- Floor of a racing drone's hollow X-shaped base; 3,000 a year.
- Datum: centre of the four motor axes, ground z = 0, nose toward −y.
- Upper shell: its 1.1 mm edge seats at z = 3. Inside that edge is a rebate 1 mm wide and 1.8 mm high, ending 20 mm from each motor axis. Webs round the stack screws, the strap slots and the camera bracket's screws come down to z = 3 and are bonded to the floor; at the waist they interrupt the rebate. Arms are 8.8 mm wide.
- Motors at (±74.25, ±77.25): four M3 on a 16 mm circle, 6.5 mm centre hole. Lead mouths in the upper shell, 6.8 mm wide, end 10.7 mm from each axis.
- Leads need 4.5 mm of height under bosses at z = 6.5, at (±25.6, −29.4) and (±26.2, 31.9).
- M3 heads, 5.7 mm, pass through on 30.5 and 20 mm squares.
- Battery below: 15 mm strap, slots at x = ±14.5.
- Canopy nose ends at y = −42.6, just above z = 3.
- Load: 50 N at a motor; scraping on landing.

The floor closes a box that bends under 50 N at its tips, so it needs stiffness and a sound joint. PA6-GF30, moulded in a two-plate tool, gives the stiffness; toughened epoxy on primed faces makes the joint.

The floor is 2.4 mm thick. Its top lies 0.1 mm under the seating plane, which leaves room for adhesive. A tongue 0.9 mm thick and 1.8 mm high stands in the rebate and locates the upper shell. It stops 0.4 mm short along each arm, in case the two parts shrink differently.

A wedge in each lead mouth turns the leads upward and braces the cut neck. Under each boss the floor dips to 1.4 mm, giving 4.6 mm of height. Motor screw holes are 3.4 mm, to forgive a slightly misplaced bond. The stack holes are 6.2 mm, so the heads pass through.

The nose reaches about 43 mm forward to close the canopy from below. Skids 0.5 mm deep under the tips take the scrapes when a tip lands first.

CAD program (build123d, mm):

```python
"""Lower shell."""

import math
from build123d import *

MOTOR_X, MOTOR_Y, ARM_ANGLE = 74.25, 77.25, 44.5
SHAFT_HOLE = 6.5
MOTOR_CIRCLE = 16
M3_WIDE_HOLE = 3.4  # in the lower shell, which may be bonded a little out of line
UNDERSIDE = 0.5
SEAM = 3
CREST = 10
ARM_WALL = 2.1
BORE = 4.5
SKIRT, LAP, LAP_END, BOND = 1.1, 1.8, -20, 0.1
END_PLAY = 0.4  # along each arm, at the ends of tongue and wedge, as the two shells shrink unlike; the adhesive fills it
FLOOR = SEAM - BOND
ARM_HALF = 4.4
PAD_TIP, PAD_SIDE, PAD_NECK = (19.3, 0, 6.6), (1.3, 13.9, 11.4), (-17.5, ARM_HALF, 48)
FRONT_ROOT, WAIST, REAR_ROOT = (-71, ARM_HALF, 11), (-82.8, ARM_HALF, 24), (-66, ARM_HALF, 12)
NOSE, TAIL = (-40, 20), (39.5, 30)  # under the canopy
LOWER_ROOT, LOWER_NOSE = (-72.4, ARM_HALF, 12), (-46.4, 10)  # the lower shell reaches forward to close the canopy's nose
FLANGE, FLANGE_ROUND = 0.15, 2.2
MOUTH_END = -10.7
MOUTH_WIDE = 6.8
MOUTH_ROUND = 1.5
WEDGE_LONG, WEDGE_HIGH, WEDGE_TOE = 3.4, 2.4, 0.6  # bonded into the mouth: it leads the wires up and braces the neck
DIP_LONG, DIP_ROUND = 12, 2.4  # half axes of the hollow in the floor that takes the wires under an insert
SKID_ROOT, SKID_TOE = (11.5, 3.4, 4.2), (13.2, 1, 1.5)  # u, half length, half width
PLAY = 0.25
DRAFT = 1
EASE = 0.4  # chamfer on the edges that the strap bends over
STACK_SQUARES, PILLAR = (30.5, 20), 8.4  # flight stacks on M3 screws
HEAD_HOLE = 6.2
STRAP_X, STRAP_LONG, STRAP_WIDE, STRAP_WALL = 14.5, 16.5, 2.5, 1.6  # a 15 mm battery strap
SPRUE_BOSS = 4.5
EAR_SCREWS = [(side * x, y) for x, y in ((25.6, -29.4), (26.2, 31.9)) for side in (1, -1)]
FOOT_Y = -28
FOOT_SCREW_X = 3.2
INSERT_LONG = 2.5
SUMP = 0.4
SUMP_FLOOR = 0.6
TAPPER_BOSS = 5.4


def arm_place(side, end):
    """At a motor's axis, with x outward along the arm. side and end are the signs of its x and y."""
    heading = math.atan2(end * math.sin(math.radians(ARM_ANGLE)), side * math.cos(math.radians(ARM_ANGLE)))
    return Location((side * MOTOR_X, end * MOTOR_Y, 0), math.degrees(heading))


CORNERS = [(side, end) for end in (-1, 1) for side in (1, -1)]
ARMS = [arm_place(*corner) for corner in CORNERS]
MOTORS = [(side * MOTOR_X, end * MOTOR_Y) for side, end in CORNERS]
STACK_HOLES = [(side * square / 2, end * square / 2) for square in STACK_SQUARES for side, end in CORNERS]
FOOT_SCREWS = [(side * FOOT_SCREW_X, FOOT_Y) for side in (1, -1)]
BOSS_FOOT = CREST - INSERT_LONG - SUMP - SUMP_FLOOR
UP = (Align.CENTER, Align.CENTER, Align.MIN)


def plan(grow=0.0, front_root=FRONT_ROOT, nose=NOSE):
    """The X of the base at the seam, grown by so much all round."""
    corners = []
    for end, first, last in ((-1, front_root, WAIST), (1, WAIST, REAR_ROOT)):
        outward = [(u, -v, r) for u, v, r in (first, PAD_NECK, PAD_SIDE, PAD_TIP)]
        for u, v, r in (*outward, PAD_SIDE, PAD_NECK, last):
            at = (arm_place(1, end) * Pos(u, v)).position
            corners.append((at.X, at.Y, r))
    corners = [(0, *nose), *corners, (0, *TAIL), *((-x, y, r) for x, y, r in reversed(corners))]
    with BuildSketch(Plane.XY.offset(SEAM)) as outline:
        with BuildLine():
            FilletPolyline([c[:2] for c in corners], radius=[c[2] for c in corners], close=True)
        make_face()
        if grow:
            offset(amount=grow)
    return outline.sketch


def raised(sketch, high, taper):
    """Each face of a sketch on the seam, raised with draft."""
    solids = []
    for face in sketch.faces():
        with BuildPart() as prism:
            extrude(face, amount=high, dir=(0, 0, 1))
            draft(prism.faces().filter_by(Axis.Z, reverse=True), Plane.XY.offset(SEAM), taper)
        solids.append(prism.part)
    return solids


def along_arm(arm, corners, wide):
    """A profile (u, z) drawn across an arm."""
    with BuildPart() as prism:
        with BuildSketch(Plane(arm * Plane.XZ.location)):
            Polygon(*corners, align=None)
        extrude(amount=wide / 2, both=True)
    return prism.part


def beyond(u):
    """The plan of the four arms from u outward."""
    with BuildSketch(Plane.XY.offset(SEAM)) as ends:
        with Locations(*[arm * Pos(u, 0) for arm in ARMS]):
            Rectangle(PAD_TIP[0] - u, 2 * PAD_SIDE[1], align=(Align.MIN, Align.CENTER))
    return ends.sketch


def mouths(start, grow=0.0, end=MOUTH_END):
    """The plan of the four wire mouths, from start to their round end in the pad."""
    with BuildSketch(Plane.XY.offset(SEAM)) as slots:
        with Locations(*[arm * Pos((start + end) / 2, 0) for arm in ARMS]):
            RectangleRounded(end - start + 2 * grow, MOUTH_WIDE + 2 * grow, MOUTH_ROUND + grow)
    return slots.sketch


def seat_holes(motor_screw, stack_screw):
    """The motor seats and the stack holes, which go through both shells."""
    with BuildSketch() as holes:
        with Locations(*MOTORS):
            Circle(SHAFT_HOLE / 2)
            with PolarLocations(MOTOR_CIRCLE / 2, 4):
                Circle(motor_screw / 2)
        with Locations(*STACK_HOLES):
            Circle(stack_screw / 2)
    return holes.sketch


def strap_slots():
    """Through both shells, so that the battery hangs on the whole base and not on its seam"""
    with BuildSketch() as slots:
        with GridLocations(2 * STRAP_X, 0, 2, 1):
            SlotOverall(STRAP_LONG, STRAP_WIDE, rotation=90)
    return slots.sketch


def webs(grow=0.0):
    """The plan of what stands between roof and floor and is bonded to it: walls round stack screws and strap, and the bracket's boss"""
    large, small = (square / 2 for square in STACK_SQUARES)
    with BuildSketch(Plane.XY.offset(SEAM)) as pillars:
        for side, end in CORNERS:
            SlotCenterPoint((side * (large + small) / 2, end * (large + small) / 2), (side * large, end * large), PILLAR + 2 * grow)
        for side in (1, -1):
            for x, long in ((STRAP_X - STRAP_WIDE / 2 - STRAP_WALL, 2 * large), (large, 2 * large + PILLAR)):
                with Locations((side * (x + PILLAR), 0)):  # the ends of the longer one turn the leads toward openings in the upper shell's roof
                    Rectangle(2 * PILLAR, long + 2 * grow)
        SlotCenterPoint((0, FOOT_Y), FOOT_SCREWS[0], TAPPER_BOSS + 2 * grow)
    return pillars.sketch


outline, holes, slots = plan(FLANGE, LOWER_ROOT, LOWER_NOSE), seat_holes(M3_WIDE_HOLE, HEAD_HOLE), strap_slots()
bond = plan(-SKIRT)
tongue = plan(-SKIRT - BOND) - plan(-ARM_WALL) - beyond(LAP_END - END_PLAY) - webs(2 * BOND)
toe, top = MOUTH_END - WEDGE_LONG, FLOOR + WEDGE_HIGH
wedge = [(MOUTH_END, FLOOR), (MOUTH_END, top), (MOUTH_END - 2 * WEDGE_TOE, top), (toe, FLOOR + WEDGE_TOE), (toe, FLOOR)]
inside = Pos(0, 0, -BOND) * (Part() + raised(mouths(2 * LAP_END, -BOND, MOUTH_END - END_PLAY + BOND), CREST, DRAFT))
wedges = [along_arm(arm, wedge, MOUTH_WIDE) & inside for arm in ARMS]
with BuildPart() as dip:
    with BuildSketch():
        Ellipse(DIP_LONG, DIP_ROUND)
        split(bisect_by=Plane.XZ)
    revolve(axis=Axis.X)
with BuildPart() as shell:
    extrude(outline, amount=UNDERSIDE - SEAM)
    fillet(shell.faces().sort_by(Axis.Z)[0].edges(), FLANGE_ROUND)
    for arm in ARMS:  # a skid under each tip takes the scrapes
        for (u, long, wide), z in ((SKID_ROOT, UNDERSIDE + FLANGE_ROUND), (SKID_TOE, 0)):
            with BuildSketch(Plane(arm * Pos(u, 0, z))):
                Ellipse(long, wide)
        loft()
    extrude(bond, amount=-BOND, mode=Mode.SUBTRACT)
    for arm, screw in zip(ARMS, EAR_SCREWS):
        u = (arm.inverse() * Pos(screw)).position.X
        add(arm * Pos(u, 0, BOSS_FOOT - BORE - BOND + DIP_ROUND) * dip.part, mode=Mode.SUBTRACT)
    extrude(Pos(0, 0, -BOND) * tongue, amount=LAP, dir=(0, 0, 1))
    add(wedges)
    with Locations((0, 0, FLOOR)):  # the sprue is cut off on this boss
        Cone(SPRUE_BOSS / 2, SPRUE_BOSS / 2 - PLAY, WEDGE_HIGH, align=UP)
    extrude(holes, amount=SEAM, mode=Mode.SUBTRACT)
    extrude(slots, amount=SEAM, mode=Mode.SUBTRACT)
    chamfer(shell.edges(Select.NEW).group_by(Axis.Z)[0], EASE)

result = shell.part
```
